We need a reusable closure for all 384 wells of a PCR plate. Take the centre of the well grid, on the plane of the rims, as datum. Well centres run to ±51.75 mm in X and ±33.75 mm in Y, at 4.5 mm pitch. The mouths are round, 3.1 mm across; each well holds 50 µL, of which you may take 15.

Stay inside 127.76 x 85.48 mm, centred on the datum, and within 1 mm above the rims. A flat lid presses there with 300 N while the wells reach 95 °C and about 0.19 MPa. At -80 °C nothing holds the part down.

It is pressed on by thumb, taken off with one hand, and may be tugged with 50 N. A 0.8 mm needle sometimes goes through into a well. It must show which way round it goes. Cleaning is by bleach, ethanol and 121 °C steam. Quantity: 100,000 a year.

With no lid in the freezer, the part has to grip the wells itself, so a 0.8 mm sheet carries 384 plugs. Silicone suits the steam, the cleaners and the cold, though -80 °C needs a test. It is injected as a liquid into a two-plate mould parted on the top face, which keeps flash off the seals.

Each plug is 3.3 mm across at its floor and 3.4 mm at its root, 0.2 to 0.3 mm over the bore. A pocket leaves a soft 0.6 mm wall and a 0.7 mm floor that a needle can cross. The 1.8 mm projection takes about 13 µL. A bevelled tip of 2.6 mm gives 0.25 mm of lead-in a side.

Tabs 25 mm wide on the short edges start the peel; at 50 N they see 2.5 MPa on average. Their roots are rounded to R1 against tearing. One corner, cut by 6.5 mm, shows the way round. Wet or undersize plugs may not hold the hot pressure, so those cases are tested first.

The part in build123d (millimetres):

```python
"""Mat, centred on the well grid. Plug tips are on z = 0, so the plane of the rims is z = 1.8."""

from math import radians, tan
from build123d import *

COLUMNS, ROWS = 24, 16
PITCH = 4.5
SPAN = (COLUMNS - 1) * PITCH
BORDER = 5.5            # from the outer plugs' centres to the edge
LENGTH = SPAN + 2 * BORDER
WIDTH = (ROWS - 1) * PITCH + 2 * BORDER
SHEET = 0.8
CORNER_R = 2
KEY = 6.5               # cut corner that marks the way round
TAB_WIDTH, TAB_OUT = 25, 3
TAB_R = 1               # at the tips, and at the roots against tearing
PLUG_D, ROOT_D = 3.3, 3.4       # 0.2 tight at the stiff floor, 0.3 at the soft root for the cold
PLUG_H = 1.8            # seating stroke; takes 13 microlitres from a well
NOSE_IN, NOSE_H = 0.2, 0.7      # lead-in of 16 degrees, too shallow to lock on the rim
TIP = 0.15              # bevel that finds the well's mouth
ROOT = 0.1
POCKET_D = 2.2
MOUTH = 0.3             # blend into the sheet's top
FLOOR = 0.7
FUNNEL = 0.3            # bevel from pocket wall to floor, leads a needle in
DRAFT = 2               # degrees, in the pockets and on the sheet's edge
TOP = PLUG_H + SHEET


def well_grid():
    return GridLocations(PITCH, PITCH, COLUMNS, ROWS)


def make_plug():
    """A plug's outside, tip on z = 0: nose, tapered land and root."""
    r, root_r = PLUG_D / 2, ROOT_D / 2
    with BuildPart() as plug:
        with BuildSketch(Plane.XZ) as profile:
            Polygon((0, 0), (r - NOSE_IN, 0), (r, NOSE_H), (root_r, PLUG_H - ROOT),
                    (root_r + ROOT, PLUG_H), (0, PLUG_H), align=None)
            chamfer(profile.vertices().group_by(Axis.Y)[0].sort_by(Axis.X)[-1], TIP)
        revolve(axis=Axis.Z)
    return plug.part


def make_pocket():
    """The hollow of a plug: rounded mouth, drafted wall and funnel."""
    r = POCKET_D / 2
    floor_r = r - (TOP - MOUTH - FLOOR) * tan(radians(DRAFT))
    with BuildPart() as pocket:
        with BuildSketch(Plane.XZ) as profile:
            with BuildLine():
                Polyline((r + MOUTH, TOP), (0, TOP), (0, FLOOR), (floor_r, FLOOR), (r, TOP - MOUTH))
                Bezier((r, TOP - MOUTH), (r, TOP), (r + MOUTH, TOP))
            make_face()
            chamfer(profile.vertices().group_by(Axis.Y)[0].sort_by(Axis.X)[-1], FUNNEL)
        revolve(axis=Axis.Z)
    return pocket.part


def make_outside():
    """Sheet, tabs and plugs, before the plugs are hollowed."""
    plug = make_plug()
    with BuildPart() as outside:
        with BuildSketch(Plane.XY.offset(TOP)) as outline:
            Rectangle(LENGTH, WIDTH)
            chamfer(outline.vertices().group_by(Axis.X)[0].sort_by(Axis.Y)[0], KEY)
            fillet(outline.vertices(), CORNER_R)
            Rectangle(LENGTH + 2 * TAB_OUT, TAB_WIDTH)
            fillet(outline.vertices().filter_by_position(Axis.Y, -TAB_WIDTH / 2, TAB_WIDTH / 2), TAB_R)
        extrude(amount=-SHEET)
        draft(outside.faces().filter_by(Plane.XY, reverse=True), Plane.XY.offset(TOP), -DRAFT)
        with well_grid():
            add(plug)
    return outside.part


outside, pocket = make_outside(), make_pocket()
with BuildPart() as mat:
    add(outside)
    with well_grid():
        add(pocket, mode=Mode.SUBTRACT)

result = mat.part
```
